Carry the two front castors of an indoor robot, and its computer above them. Datum: chassis top z = 0, robot's middle x = y = 0, y forward.

- Chassis: 5.5 mm holes at x ±22 and ±64, y 124.
- Castor plates: seat at z 50, centred at x ±125, y 179, 5.5 mm holes on a 46 mm square. The wheels trail 18 mm and sweep 119 mm across. Each pushes up with 350 N in a hard stop.
- On top: M6 pillar screws at (±74, 210); computer, M3, at (±70, 113) and (±70, 195); drop sensors at (±192, 191), M3 holes 26 mm apart, turned 20° forward from sideways, each needing a 10 mm sight line down.
- Below the castor seat's level: M4 standoffs at (±196, 132).

The battery tray ends at y 89. The shell's inner corners have radius 72 about (±133, 170). Weight here must stay low: the centre of mass has to lie behind the drive axle. 3,000 a year.

The castors need a seat 50 mm above the chassis, with their sweep free beneath it. One folded C does this: a foot on the chassis, a wall close to the battery and a shelf over the castors.

I take 8 mm aluminium 5052, laser-cut and folded round a 12 mm inner radius. Steel would weigh nearly three times as much at the end that must stay light. Both castors, trailing forward, act 102 mm from the wall: 700 N × 102 mm over a section 152 × 8 mm gives 44 MPa, without counting the pillars.

The foot is only 152 mm wide and ends at y 138, which leaves 4.4 mm to the castors' sweep. From y 121 on, the shelf widens to 404 mm, with corners of radius 67 that clear the shell by at least 3 mm. The 8 mm thickness takes M5, M4 and M3 threads directly, so no nuts are needed. The threaded holes at y 113 and y 124 are drilled and tapped after folding: those at y 113 start under 1 mm from the bend and those at y 124 about 11 mm, so folding would pull them out of round. Notches open to the edge let the drop sensors see down.

CAD program (build123d, mm):

```python
"""Front castor bridge. Under the computer. It is of aluminium, so that the centre of mass stays behind the axle."""

import math
from build123d import *

CORNER_X, CORNER_Y = 135, 170
BASE_R = 75
BASE_X = CORNER_X + BASE_R
WALL = 3
SHELL_Z0 = 31
CLEAR = {3: 3.4, 4: 4.5, 5: 5.5, 6: 6.6, 8: 9}
PLATE_T = 10
BRIDGE_T = 8
CHASSIS_Z, CHASSIS_R = SHELL_Z0 + WALL, 67
CHASSIS_TOP = CHASSIS_Z + PLATE_T
SHELL_SIDE_SCREW = (196, 132)
CASTOR_X = 125
CASTOR_Y = 179
CASTOR_H = 94
CASTOR_PITCH = 46
BRIDGE_X, BRIDGE_FOOT_X, BRIDGE_BEND = CORNER_X + CHASSIS_R, 76, 12
BRIDGE_WALL_Y, BRIDGE_WING_Y, BRIDGE_TOE_Y, BRIDGE_END_Y = 95, 121, 138, 222
BRIDGE_TOP = CASTOR_H + BRIDGE_T
BRIDGE_SCREWS = [(22, 124), (64, 124)]
PILLAR_X = 74
PILLAR_Y = 210
BOARD_EDGE = 5
POWER_BOARD = (150, 92)
BOARD_Y = 154
DROP_R = 61
DROP_ANGLE = 20
DROP_PITCH = 26
SIGHT_W = 10
CUT = Mode.SUBTRACT


def level(z):
    """Sketch in x and y; extrudes upward."""
    return Plane.XY.offset(z)


def frontal(y):
    """Sketch in x and z; extrudes toward -y."""
    return Plane.XZ.offset(-y)


def lateral(x):
    """Sketch in y and z; extrudes toward +x."""
    return Plane.YZ.offset(x)


def four(u, v, about=(0, 0)):
    return [(about[0] + a * u, about[1] + b * v) for a in (-1, 1) for b in (-1, 1)]


def pair(u, v):
    return [(-u, v), (u, v)]


def in_plan(places, points):
    """The x and y of these points of each placed copy."""
    return [tuple((place * Pos(*p)).position)[:2] for place in places for p in points]


def outline(plane, corners):
    """A polygon; a third number rounds that corner."""
    flat = [c[:2] for c in corners]
    area = sum(a[0] * b[1] - b[0] * a[1] for a, b in zip(flat, flat[1:] + flat[:1]))
    with BuildSketch(plane) as sketch:
        Polygon(*(flat if area > 0 else flat[::-1]), align=None)
        for u, v, radius in (c for c in corners if len(c) > 2):
            fillet(sketch.vertices().sort_by_distance((u, v, 0))[0], radius)
    return sketch.sketch


def pads(plane, points, width, height, radius=0):
    with BuildSketch(plane) as sketch:
        with Locations(*points):
            RectangleRounded(width, height, radius) if radius else Rectangle(width, height)
    return sketch.sketch


def discs(plane, points, diameter):
    with BuildSketch(plane) as sketch:
        with Locations(*points):
            Circle(diameter / 2)
    return sketch.sketch


def slots(plane, points, length, width, angle=0):
    with BuildSketch(plane) as sketch:
        with Locations(*points):
            SlotOverall(length, width, rotation=angle)
    return sketch.sketch


def symmetric(half):
    """A right half's corners, and their mirror images."""
    return half + [(-x, *rest) for x, *rest in half[::-1]]


def beside(before, corner, after, distance):
    """The corner of a line that runs that far to the right of before, corner, after, and 1 if it turns left there."""
    a, b = ((Vector(*q[:2]) - Vector(*p[:2])).normalized() for p, q in ((before, corner), (corner, after)))
    way = (a + b) / (1 + a.dot(b))
    return corner[0] + distance * way.Y, corner[1] - distance * way.X, math.copysign(1, a.cross(b).Z)


def folded(plane, line, thickness, radius=None):
    """The section of folded sheet about its middle line; the inner radius is one thickness unless given."""
    middle = (radius or thickness) + thickness / 2
    past = lambda a, b: (2 * a[0] - b[0], 2 * a[1] - b[1])
    corners = []
    for run in (line, line[::-1]):
        run = [past(run[0], run[1]), *run, past(run[-1], run[-2])]
        side = [beside(*run[k - 1:k + 2], thickness / 2) for k in range(1, len(run) - 1)]
        corners += [side[0][:2], *[(u, v, middle + turn * thickness / 2) for u, v, turn in side[1:-1]], side[-1][:2]]
    return outline(plane, corners)


def board_holes(size, about=(0, 0)):
    return four(size[0] / 2 - BOARD_EDGE, size[1] / 2 - BOARD_EDGE, about)


SIDES = (-1, 1)
CORNER_DROPS = [Pos(side * CORNER_X, end * CORNER_Y, BRIDGE_TOP) * Rot(0, 0, side * (end * DROP_ANGLE - 90)) * Pos(0, DROP_R) for end in SIDES for side in SIDES]  # their y points outward
DROP_SCREWS = pair(DROP_PITCH / 2, 0)


def sight_notch(place, zero):
    """Under a drop sensor, and open to the plate's edge. zero: the height of the piece's origin."""
    return slots(Plane(place).offset(-zero), [(0, SIGHT_W)], 3 * SIGHT_W, SIGHT_W, 90)


def castor_bridge(board_screws):
    """Carries two castors below and two drop sensors above. z = 0 is the chassis plate."""
    height, shelf = BRIDGE_TOP - CHASSIS_TOP, level(CASTOR_H - CHASSIS_TOP)
    line = [(BRIDGE_TOE_Y, BRIDGE_T / 2), (BRIDGE_WALL_Y, BRIDGE_T / 2), (BRIDGE_WALL_Y, height - BRIDGE_T / 2), (BRIDGE_END_Y, height - BRIDGE_T / 2)]
    half = [(BRIDGE_FOOT_X, 0), (BRIDGE_FOOT_X, BRIDGE_WING_Y, 6), (BRIDGE_X, BRIDGE_WING_Y, 5), (BRIDGE_X, CORNER_Y + CHASSIS_R, CHASSIS_R)]
    with BuildPart() as bridge:
        extrude(folded(lateral(0), line, BRIDGE_T, BRIDGE_BEND), BASE_X, both=True)
        extrude(outline(level(0), symmetric(half)), height, mode=Mode.INTERSECT)
        extrude(pads(frontal(BRIDGE_END_Y), pair(BASE_X, 0), 2 * (BASE_X - BRIDGE_FOOT_X), height), BRIDGE_END_Y, mode=CUT)
        extrude(discs(level(0), [p for screw in BRIDGE_SCREWS for p in pair(*screw)], 5), BRIDGE_T, mode=CUT)  # M5
        extrude(discs(shelf, pair(PILLAR_X, PILLAR_Y), CLEAR[6]), BRIDGE_T, mode=CUT)
        for place in CORNER_DROPS[2:]:
            extrude(sight_notch(place, CHASSIS_TOP), -BRIDGE_T, mode=CUT)
        extrude(discs(shelf, [p for at in pair(CASTOR_X, CASTOR_Y) for p in four(CASTOR_PITCH / 2, CASTOR_PITCH / 2, at)], 5), BRIDGE_T, mode=CUT)  # M5
        extrude(discs(shelf, board_screws + in_plan(CORNER_DROPS[2:], DROP_SCREWS), 3), BRIDGE_T, mode=CUT)  # M3
    return bridge.part


with BuildPart() as bridge:
    add(castor_bridge(board_holes(POWER_BOARD, (0, BOARD_Y))))
    extrude(discs(level(CASTOR_H - CHASSIS_TOP), pair(*SHELL_SIDE_SCREW), 4), BRIDGE_T, mode=CUT)  # M4

result = bridge.part
```
